This bar makes the outer joint of a prosthetic finger curl when the knuckle turns. It links a fixed 2.5 mm pin at the knuckle to a 2 mm pin on the fingertip, 39.4 mm away, and turns on both. Measured from the knuckle's pin along the line of centres, a coil spring of 4.4 mm outside diameter sits at 33.9 mm, its centre 3.7 mm above that line with the finger straight and further off as it bends. The bar's rear end works in a slot 2.6 mm wide, and its front end between two plates 4.4 mm apart. A load on the fingertip pulls it with up to 120 N. Build quantity is 40 a year; use is dry and indoors.

The 2.6 mm slot suits 2 mm sheet. A flat bar in stainless 304, laser-cut and drilled, does the job without tooling.

Both eyes turn on their pins, so the holes are 2.6 and 2.1 mm. The rear eye has a radius of 2.8 mm and the front one 2.6, which leaves 3 mm of metal or more across each hole: 120 N / (3 x 2 mm) = 20 MPa.

The spring decides the shape between them. Its underside comes within 1.5 mm of the line of centres, and a straight strip 3.2 mm wide would reach 1.6 mm and rub. I bow the bar down by about 1 mm near its front end, so its upper edge passes some 0.8 mm below the coil. The bow adds bending: 120 N x 1 mm on a strip 3.4 mm high gives about 31 MPa, or 49 with the direct pull, well inside what the steel takes. Fillets of 2.5 mm run the strip into both eyes.

CAD program (CadQuery, mm):

```python
"""Long coupler."""

import math
import cadquery as cq

PIN_FREE = 2.1
PIVOT_FREE = 2.6
SHEET = 2  # all links and plates
EYE = 6 + 2.5j
TIP_ARM = 4.7 - 4.7j
EYE_R, COUPLER_HALF, COUPLER_BOW = 2.8, 1.6, 1.1


def xy(point):
    return point.real, point.imag


def belt(*wheels):
    """The outline of a belt laid counter-clockwise round circles (centre, radius); a negative radius is an inside corner."""
    runs = []
    for (a, ra), (b, rb) in zip(wheels, wheels[1:] + wheels[:1]):
        d = abs(b - a)
        cosine = (ra - rb) / d
        out = (b - a) / d * complex(cosine, -math.sqrt(1 - cosine**2))
        runs.append((a + ra * out, b + rb * out))
    outline = cq.Workplane("XY").moveTo(*xy(runs[0][0]))
    for (_, end), (following, _) in zip(runs, runs[1:] + runs[:1]):
        outline = outline.lineTo(*xy(end)).tangentArcPoint(xy(following), relative=False)
    return outline.close()


first = 40

length = round(abs(first + TIP_ARM - EYE), 1)
knee, neck, side = complex(length - 7, -COUPLER_BOW), 2.5, (COUPLER_HALF + 2.5) * 1j
outline = belt(
    (0j, EYE_R),
    (3.9 - 0.15j - side, -neck),
    (knee, COUPLER_HALF),
    (length - 2.9 - 0.5j - side, -neck),
    (length + 0j, EYE_R - 0.2),
    (length - 4.6 - 0.9j + side, -neck),
    (3.9 - 0.15j + side, -neck),
)

result = (
    outline
    .moveTo(0, 0).circle(PIVOT_FREE / 2)
    .moveTo(length, 0).circle(PIN_FREE / 2)
    .extrude(SHEET)
)
```
